A freezer shelf is a welded wire grid, 530 mm wide and 650 mm deep. Two of these bars cross under it and carry most of the load to its sides.

Datum: the grid's middle line, at the height of the frame's axis.

- The frame's side rods are 6 mm thick, with axes at x = ±262 mm. They lie on the floor of U-shaped rails.
- Twenty 3.5 mm wires run front to back at 25 mm pitch, the outermost at x = ±237.5. Their undersides are 3 mm above the datum, and each must touch the bar to be resistance-welded.
- The rails leave 14.5 mm above the datum, and their webs stand at x = ±266.5.
- Load: 216 N spread over the wires, from 60 kg on the shelf.
- Sag under 5 mm.
- At -35 °C, wiped with ethanol.
- Sixteen a freezer, 24,000 a year.

The bar has to touch the wires from below and yet rest on the side rods from above, so that the load does not hang on welds. Its ends are therefore cranked up by 29° and cross over the rods.

Strength and sag set the diameter. With 216 N over a 521 mm span, a 10 mm bar sees 14.6 N·m / 98 mm³ = 149 MPa, well under the 355 MPa of S355, and sags about 4.0 mm. An 8 mm bar would still hold, but sag about 10 mm.

The straight middle lies with its axis 2 mm below the frame's, which brings its top level with the rods. It stays straight to x = ±238, just past the centres of the last wires, so all twenty touch. The tips reach 12.6 mm above the datum, 2 mm under the rail's upper leg.

Both bends have a 15 mm radius and lie in one plane, a quick job on a wire bender. Powder coats the finished grid.

CAD program (CadQuery, mm):

```python
"""Grid bar."""

from math import cos, radians, sin, tan
import cadquery as cq

GRID_W = 530
GRID_D = 650
ROD = 6
SET_DOWN = 0.04
GRID_X = (GRID_W - ROD) / 2
BAR, CRANK, CRANK_L = 10, radians(29), 21
SAG = (BAR - ROD) / 2
KNEE_X = GRID_X - ((BAR + ROD) / 2 - SET_DOWN + SAG * cos(CRANK)) / sin(CRANK)
BEND_R = 15
BEND_L = BEND_R * tan(CRANK / 2)  # from the knee to each end of its bend
BAR_Y = -GRID_D / 6


def on_crank(length):
    return KNEE_X + length * cos(CRANK), -SAG + length * sin(CRANK)


def make_grid_bar():
    end_x, end_z = on_crank(CRANK_L)
    bend_x, bend_z = on_crank(BEND_L)
    path = (
        cq.Workplane("XZ", origin=(0, BAR_Y, 0))
        .moveTo(-end_x, end_z)
        .lineTo(-bend_x, bend_z)
        .tangentArcPoint((-KNEE_X + BEND_L, -SAG), relative=False)
        .lineTo(KNEE_X - BEND_L, -SAG)
        .tangentArcPoint((bend_x, bend_z), relative=False)
        .lineTo(end_x, end_z)
    )
    start = cq.Plane(
        origin=(-end_x, BAR_Y, end_z),
        xDir=(0, 1, 0),
        normal=(cos(CRANK), 0, -sin(CRANK)),
    )
    return cq.Workplane(start).circle(BAR / 2).sweep(path)


result = make_grid_bar()
```
